Two openings in a satellite's bottom deck let a hand reach the plugs inside, and each needs a cover, so two covers are made a year. An opening measures 220 × 280 mm with 10 mm corner radii; round it, measured from its centre, the deck has eight M5 threads at x = 0 and ±120, y = 0 and ±150 mm, with none in the middle. A soft insulating blanket lies over the cover, which must not snag it. The cover has to shield like 4 mm of aluminium, as the deck does, and bears only its own weight at 7 g.

With the opening cut through both of the deck's skins, the cover has to replace all of their shielding. That makes it one 4 mm plate of 6061.

It measures 260 × 320 mm and overlaps the opening by 20 mm all round, with the screws in the middle of that lap. The corners have a 10 mm radius, which is kind to the blanket. So are the countersunk heads: an 11.2 mm countersink is 2.85 mm deep, and 1.15 mm of straight hole remains under it.

Strength decides nothing here. The plate weighs 0.9 kg, so 7 g makes 62 N, or 8 N a screw. Eight screws keep the edge down all round.

The outline is laser-cut, and the holes are drilled and countersunk in a jig. The laser leaves a square rim, sharp enough to snag the blanket. So the burr comes off, and the edge on the countersunk face is broken by 0.5 mm all round with a file, before the cover is fitted.

CAD program (CadQuery, mm):

```python
"""Hatch. Hand and spanner reach the lower bay's plugs and coaxial joints through the opening that it covers."""

import cadquery as cq

M5_CLEAR = 5.5
M5_SINK = 11.2
HATCH_L = 220
HATCH_W = 280
HATCH_R = 10
HATCH_LAP = 20
HATCH_T = 4
HATCH_BREAK = 0.5  # round the outer face, on which the blanket lies

HATCH_HOLES = [(x * (HATCH_L + HATCH_LAP) / 2, y * (HATCH_W + HATCH_LAP) / 2) for x in (-1, 0, 1) for y in (-1, 0, 1) if x or y]

result = (
    cq.Workplane("XY")
    .rect(HATCH_L + 2 * HATCH_LAP, HATCH_W + 2 * HATCH_LAP)
    .extrude(HATCH_T)
    .edges("|Z")
    .fillet(HATCH_R)
    .faces(">Z")
    .chamfer(HATCH_BREAK)
    .faces(">Z")
    .workplane(origin=(0, 0, HATCH_T))
    .pushPoints(HATCH_HOLES)
    .cskHole(M5_CLEAR, M5_SINK, 90)
)
```
